Design the glowing ring round a plush toy's eye. Datum is the eye's centre on the face, 0.5 mm outside the mounting axis; the sight line leans 14 degrees outward. The face is domed to a radius of 113 mm. The ring enters a 25.4 mm hole in 0.45 mm face cloth and a carrier's bore, 25.2 mm wide, which ends 9.6 mm behind the datum and has a 2.1 mm key on the nose side. A 2 mm lock washer of 24.2 mm bore snaps on there. The ring holds a polycarbonate window (15.5 mm lens, 20.2 x 1 mm flange with a 0.5 mm gate stub on the outer side) and a 20.2 mm round screen with an 18 mm picture and a 7 mm tab on the outer side. Behind the screen a plastic seat fills the skirt's bore, with 0.16 mm of room all round; it presses the screen forward and keeps the slotted skirt from closing out of its washer. Eight lamps, 11.3 mm from the axis, end 14 mm behind the datum. It bears a 90 N pull and a 110 N press on the window. Left and right eyes share one tool; 60,000 a year.

The ring must glow, hold the window for good and lock from behind. Opal polycarbonate spreads the light, and moulded round a window of the same plastic it bonds to it. The window's flange is buried between the front and a 1 mm ledge, which also keeps it off the screen. The ledge takes the press: 110 N / 72 mm2 = 1.5 MPa on its face. It bends more than it is squeezed: with the lever of its widest side, 110 N x 0.8 mm / 10.6 mm3 = 8.3 MPa at its root, and polycarbonate yields at about 60 MPa.

The front flange is 29.5 mm across and square to the line of sight, so it grips 1.4 to 2 mm of cloth all round. The 25 mm skirt follows the mounting axis and ends 0.4 mm above the lamps, to take in their light.

A groove 0.4 mm deep takes the washer: 90 N / 27 mm2 = 3.3 MPa. Two slides form it in the mould. Keyway and tab slot lie on one line through the axis, so the same ring, turned half round, fits the other eye.

CAD program (CadQuery, mm):

```python
"""Eye ring. The opal ring, moulded round the window. Its flange clamps the face cloth, and its skirt takes the lock washer, holds the screen and guides the lamps' light forward.
The origin is on the mounting axis, 3.4 mm in front of the brief's datum, which lies at (0.5, 0, -3.4); x points away from the nose, z forward."""

import math
import cadquery as cq

SEAM = 6
FACE_R = 113
DRAFT = 1
BOSS_DRAFT = 0.6
EYE_GAP = 55
EYE_SPLAY = math.asin(EYE_GAP / 2 / FACE_R)
PLAY = 0.2
RING_D, PUPIL_D, RING_TOP, RING_UNDER = 29.5, 15.5, 0.7, -1.0
WINDOW_GATE, GATE_STUB = (1.5, 0.7), 0.5
WINDOW_T, LEDGE_T = 1.0, 1.0  # the ledge carries the window, and keeps it off the glass
SCREEN_D, PICTURE_D, SCREEN_T, SCREEN_TAB = 20.2, 18, 1.6, (12.2, 7)  # 0.71 inch round panel
LEDGE_Z = RING_UNDER - WINDOW_T - LEDGE_T
SCREEN_Z = LEDGE_Z - SCREEN_T
EYE_X = 27
SCREEN_X = (EYE_X - (FACE_R + SCREEN_Z + SCREEN_T / 2) * math.sin(EYE_SPLAY)) / math.cos(EYE_SPLAY)
SKIRT_D, SKIRT_BORE, SKIRT_Z, KEYWAY = 25, SCREEN_D + 2 * PLAY, -17, (0.8, 2.4)
COLLAR_Z = -13
LOCK_WASHER_T, CATCH = 2, 0.4  # the acetal washer stretches 3.3% on its way on; 90 N press the catch with 3.3 MPa
LEAD_IN = 0.3

# an eye's line of sight, from the axis of its ring's skirt
SIGHT = cq.Plane(
    origin=(EYE_GAP / 2 - EYE_X, 0, FACE_R * (math.cos(EYE_SPLAY) - 1)),
    xDir=(math.cos(EYE_SPLAY), 0, -math.sin(EYE_SPLAY)),
    normal=(math.sin(EYE_SPLAY), 0, math.cos(EYE_SPLAY)),
)


def behind(z):
    """The space behind the plane across an eye's line of sight at that depth."""
    return cq.Workplane(SIGHT).workplane(offset=z).rect(80, 80).extrude(-40)


def screen_room(reach):
    """The skirt's bore up to the ledge, with the notch that clocks the screen's tab."""
    depth = LEDGE_Z - SKIRT_Z
    bore = cq.Solid.makeCone(
        SKIRT_BORE / 2,
        SKIRT_BORE / 2 + depth * math.tan(math.radians(BOSS_DRAFT)),
        depth,
        cq.Vector(0, 0, LEDGE_Z),
        cq.Vector(0, 0, -1),
    )
    root = SCREEN_TAB[1] / 2 + LEAD_IN
    tip = root + SKIRT_Z * math.tan(math.radians(DRAFT))
    notch = (
        cq.Workplane("YZ")
        .polyline([(-root, SKIRT_Z), (root, SKIRT_Z), (tip, 0), (-tip, 0)])
        .close()
        .extrude(reach)
    )
    return notch.union(cq.Workplane(obj=bore)).intersect(behind(LEDGE_Z))


def keyway(reach):
    """On the nose side of the skirt."""
    return (
        cq.Workplane("XY", origin=(KEYWAY[0] - SKIRT_D / 2 - reach / 2, 0, SKIRT_Z))
        .rect(reach, KEYWAY[1])
        .extrude(-SKIRT_Z, taper=BOSS_DRAFT)
        .intersect(behind(RING_UNDER))
    )


def gate_stub():
    """The room that the stub of the window's gate takes in the ring."""
    width, height = (size + PLAY for size in WINDOW_GATE)
    return (
        cq.Workplane(SIGHT)
        .workplane(offset=RING_UNDER - WINDOW_T)
        .center(SCREEN_D / 2 - PLAY, 0)
        .box(PLAY + GATE_STUB, width, height, centered=(False, True, False))
    )


def picture_opening():
    """The ledge touches the glass only outside the picture."""
    opening = cq.Solid.makeCone(
        PICTURE_D / 2 + PLAY,
        PICTURE_D / 2 + PLAY - LEAD_IN,
        LEDGE_T,
        SIGHT.toWorldCoords((SCREEN_X, 0, LEDGE_Z)),
        SIGHT.zDir,
    )
    return cq.Workplane(obj=opening)


skirt, foot = SKIRT_D / 2, COLLAR_Z - LOCK_WASHER_T
ring = (
    cq.Workplane("XZ")
    .polyline([
        (0, 0), (0, SKIRT_Z), (skirt - CATCH - PLAY / 2, SKIRT_Z), (skirt, foot - CATCH), (skirt, foot), (skirt - CATCH, foot),
        (skirt - CATCH, COLLAR_Z + PLAY), (skirt, COLLAR_Z + LOCK_WASHER_T), (skirt, 0),
    ])
    .close()
    .revolve(360, (0, 0, 0), (0, 1, 0))
    .intersect(behind(RING_UNDER))
)

# the flange's crown leaves the pupil's edge square to the line of sight
crown_w = RING_D / 2 - LEAD_IN - PUPIL_D / 2
crown_r = (crown_w**2 + RING_TOP**2) / (2 * RING_TOP)
crown_mid = (PUPIL_D / 2 + crown_w / 2, RING_TOP - crown_r + math.sqrt(crown_r**2 - (crown_w / 2) ** 2))
flange = (
    cq.Workplane(cq.Plane(origin=SIGHT.origin, xDir=SIGHT.xDir, normal=(0, -1, 0)))
    .moveTo(RING_D / 2 - LEAD_IN, 0)
    .lineTo(RING_D / 2, RING_UNDER)
    .lineTo(PUPIL_D / 2, RING_UNDER)
    .lineTo(PUPIL_D / 2, RING_TOP)
    .threePointArc(crown_mid, (RING_D / 2 - LEAD_IN, 0))
    .close()
    .revolve(360, (0, 0, 0), (0, 1, 0))
)
window = cq.Workplane(SIGHT).workplane(offset=RING_UNDER - WINDOW_T).circle(SCREEN_D / 2).extrude(WINDOW_T)

result = (
    ring.union(flange)
    .cut(window)
    .cut(screen_room(SKIRT_D))
    .cut(picture_opening())
    .cut(gate_stub())
    .cut(keyway(SEAM))
)
```
